The joints of a powered leg exoskeleton end their travel on metal stop faces. This piece meets the moving face first and softens the blow.

- It sits in a rebate 2.5 mm deep in the stop face. The smallest rebate is 5.7 by 6.7 mm, and its floor meets the outer wall in a 1.1 mm radius.
- It must touch before the metal does, yet let the metal faces close and carry the load.
- Joint speeds are up to 150°/s. The contact lies 27.5 mm from the axis at knee and ankle, and 135 mm at the hip.
- Some of the rebates are close to greased gearing.
- Needed: 240 a year, all alike.

The metal carries the end load, so this pad only has to be squeezed flush. I make it 3 mm thick. It then stands 0.5 mm proud of the 2.5 mm rebate, which is about 1° of travel at the 27.5 mm radius.

The pad softens only a slow touch, not a blow at full speed. With a modulus of about 6 MPa it takes 6 × 22 × 0.5 / 3 = 22 N to squeeze it flush, which takes up 22 × 0.5 / 2 = 5.5 mJ. At the knee the wearer's shank (3.7 kg at 0.165 m) and foot (1.2 kg at 0.46 m) have 0.35 kg m², and at 150°/s, or 2.6 rad/s, they carry 0.5 × 0.35 × 2.6² = 1.2 J. To take that within 0.5 mm, a pad would have to push back with 2 × 1.2 / 0.0005 = 4800 N, or about 220 MPa on its 22 mm², which no rubber bears.

So I ask the designer of the drives' control to slow each joint evenly over the last 10° of its range, which brings it to rest before the pad touches. At the knee this takes 0.35 × 2.6² / (2 × 0.175) = 6.8 N m of the drive's rated 23 N m, which leaves room for the mass of the frame and the motor's rotor.

If a drive fails, the metal still takes nearly the whole blow. I ask the designers of the stop faces to make them withstand it: at the knee 1.2 J, and what the frame and the rotor add. A pad that softened this blow too would need far more room than the rebate has, so whether a hard stop after a failure is acceptable is for the lead engineer to decide.

Rubber hardly changes volume, so it needs somewhere to go. At 4 by 5.5 mm the pad displaces 4 × 5.5 × 0.5 = 11 mm³. The space around it in the smallest rebate is (5.7 × 6.7 − 22) × 2.5 = 40 mm³, so the faces can close.

NBR withstands grease. The pads are cut from 3 mm sheet, which needs no mould, and are glued in. At 4 mm wide they keep clear of the radius in the rebate.

CAD program (FreeCAD, mm):

```python
"""Buffer."""

import FreeCAD as App
import Part
from FreeCAD import Vector

BUFFER = (4, 5.5, 3)


def flat_pad(wide, long, thick):
    pad = Part.makeBox(wide, long, thick, Vector(-wide / 2, -long / 2, 0))
    corners = [
        e for e in pad.Edges
        if e.BoundBox.ZLength > thick / 2
    ]
    return pad.makeFillet(1, corners)


result = flat_pad(*BUFFER)
Part.show(result)
```
